Before and after the sample, a photometer's beam passes a small lens. Each lens needs a mount on a wall of the optical bench, and one design should serve both places. Distances are from the wall's outer face, 9 mm below the beam's axis.

- Wall: 5.6 mm thick, with a reamed 16 mm bore on the beam's axis. The outer face is cast with 1° of draft and leans away from the mount toward the top.
- Lenses: 12.7 mm across, flat on one side, 2 mm thick at the edge and up to 4.5 mm in the middle. The flat side faces the wall, 7.5 mm outside it. At least 10 mm must stay clear for light.
- Photodiode: in one of the walls its can, 12.3 mm across, comes through the bore from behind and ends 0.7 mm inside the outer face. Its 13.9 mm rim starts 5.2 mm inside.
- A glass window stands 16.6 mm outside that wall, and the bench can sway by 1 mm.
- Stray light disturbs the reading.
- Quantity: 6,000 a year, two in each instrument.

Everything here is round and on one axis, so the barrel is turned from aluminium bar and anodised black against stray light.

A spigot of 15.96 mm centres it in the 16 mm bore, and an 18 mm shoulder sets its depth. Because of the wall's draft the shoulder touches only at its lower edge and stands 0.3 mm open at the top, so the spigot alone keeps the barrel in line with the beam. The spigot is 4.5 mm long and ends 0.7 mm before the photodiode's rim. It is bored to 13.5 mm, 6 mm deep, so the 12.3 mm can fits inside with 0.6 mm around it. In the other wall this space stays empty, which costs less than a second design.

The lens lies in a 12.76 mm seat at the outer end, with its flat side on a ledge 7.5 mm from the shoulder. The 11 mm bore behind it leaves a ledge 0.9 mm wide and more than the 10 mm asked for light. The seat is 5 mm deep, so even the 4.5 mm lens stays below the rim. The barrel then stands out 12.5 mm, 4.1 mm short of the window, which covers the 1 mm of sway.

The part in OpenSCAD (millimetres):

```openscad
// Lens barrel. Its shoulder, on z = 0, seats on the chassis; the lens lies in the far end.

$fn = 96;

LENS_D = 12.7;
LENS_T = 5;
BARREL_D = 18;
BARREL_L = 12.5;
BARREL_BORE = 11;
SPIGOT_D = 16;
SPIGOT_L = 4.5;
SPIGOT_BORE = [13.5, 6];  // diameter, depth
CHAMFER = 0.4;
eps = 0.01;

module body() {
    barrel_r = BARREL_D / 2;
    spigot_r = SPIGOT_D / 2 - 0.02;
    rotate_extrude()
        polygon([
            [0, -SPIGOT_L],
            [spigot_r - CHAMFER, -SPIGOT_L],
            [spigot_r, -SPIGOT_L + CHAMFER],
            [spigot_r, 0],
            [barrel_r, 0],
            [barrel_r, BARREL_L - CHAMFER],
            [barrel_r - CHAMFER, BARREL_L],
            [0, BARREL_L]
        ]);
}

difference() {
    body();
    translate([0, 0, -SPIGOT_L - eps])
        cylinder(d = BARREL_BORE, h = SPIGOT_L + BARREL_L + 2 * eps);
    translate([0, 0, -SPIGOT_L - eps])
        cylinder(d = SPIGOT_BORE[0], h = SPIGOT_BORE[1] + eps);
    translate([0, 0, BARREL_L - LENS_T])
        cylinder(r = LENS_D / 2 + 0.03, h = LENS_T + eps);
}
```
